- Leads water into a pool robot's impeller, and is the bearing on which the ABS pump casing turns.
- Datum: pump axis, and the top of the sealed housing's lid below.
- Lid: four sockets of 3.6 mm, at 30.4 mm radius (82, 172, 262, 352°), open at 3 mm height and 3 mm deep.
- Deck above: underside at 16.5 mm, hole 60.5 mm across, with a collar up to 21 mm.
- Casing: a neck with a bore of about 60.6 mm, from 21 mm up; its chamber floor is at 27 mm.
- Impeller: eye 30 mm, with a neck 32 mm across that reaches down to 25.5 mm.
- 75 L/min arrives from all sides between lid and deck. Little may leak back from the casing to the eye.
- Unlubricated, with fine sand.
- 60,000 a year.

The ABS casing turns on this ring in plain water, so acetal is the natural bearing. The outer wall has a radius of 30 mm and rises to 27 mm, level with the chamber's floor. It is hollow behind, so the walls stay thin.

Screws would cost time and stand in the flow. Instead, four legs drop into the lid's sockets, and a flange of 33 mm radius lies against the deck's underside. Lid and deck hold the ring between them.

Under the flange, 14.3 mm stays open all round: 2π × 33 × 14.3 = 2,970 mm², four times the eye's 707 mm². A tapered mouth, 32 mm narrowing to 30 mm, leads the water up.

The impeller's neck runs in a recess 33 mm across and 2.5 mm deep. The gap is 0.5 mm a side, small enough to hold back most of the leakage and wide enough not to rub. The mould opens along the axis.

The part in build123d (millimetres):

```python
"""Inlet ring. The origin is on the pump axis, 90 mm below the top of the lid, and z points up."""

from functools import cache
from math import radians, tan
from build123d import *

DRAFT, RIB_DRAFT = 1, 0.5
DECK_Z = 110
DOME_WALL = 3.5
EYE_R, RING_R, RING_TOP_Z, LEG_R, LEG_D = 15, 30, 117, 30.4, 3.6
LEG_ANGLES = (82, 172, 262, 352)
NECK_R, NECK_H, NECK_GAP = 16, 2.5, 0.5  # the shroud's neck runs in the inlet ring, so that little water gets back to the eye
LID_Z = 90


def turned_to(angles, radius=0, z=0):
    """Places round the z axis, each with its x pointing outward."""
    return [Rot(0, 0, angle) * Pos(radius, 0, z) for angle in angles]


def turned(*points):
    """The (radius, z) outline, revolved about z."""
    with BuildPart() as body:
        with BuildSketch(Plane.XZ):
            with BuildLine():
                Polyline(*points, close=True)
            make_face()
        revolve(axis=Axis.Z)
    return body.part


def peg(d, z0, z1, angle=DRAFT):
    """A boss or core pin that is d across at z0 and narrows toward z1."""
    return turned((0, z0), (d / 2, z0), (d / 2 - abs(z1 - z0) * tan(radians(angle)), z1), (0, z1))


def bore(d, z0, z1, lead=0.4, angle=RIB_DRAFT):
    """A hole from its mouth at z0 to z1, with a lead-in; a seat that grips has no draft angle."""
    end = d / 2 - abs(z1 - z0) * tan(radians(angle))
    return turned((0, z0), (d / 2 + lead, z0), (d / 2, z0 + (lead if z1 > z0 else -lead)), (end, z1), (0, z1))


@cache
def make_inlet_ring():
    under, seat = DECK_Z - DOME_WALL, RING_TOP_Z - NECK_H
    with BuildPart() as ring:
        add(turned((RING_R - 2.3, under - 2.2), (RING_R + 3, under - 2.2), (RING_R + 3, under), (RING_R + 0.1, under), (RING_R, RING_TOP_Z - 0.6),
                   (RING_R - 0.6, RING_TOP_Z), (EYE_R, RING_TOP_Z), (EYE_R, seat - 2), (EYE_R + 1, seat - 5), (EYE_R + 2.4, seat - 5),
                   (EYE_R + 3.3, RING_TOP_Z - 2.2), (RING_R - 2.5, RING_TOP_Z - 2.2)))
        add(bore(2 * (NECK_R + NECK_GAP), RING_TOP_Z, seat), mode=Mode.SUBTRACT)
        with Locations(*turned_to(LEG_ANGLES, LEG_R)):
            add(peg(LEG_D, under - 2.2, LID_Z, RIB_DRAFT))
    return ring.part


result = make_inlet_ring()
```
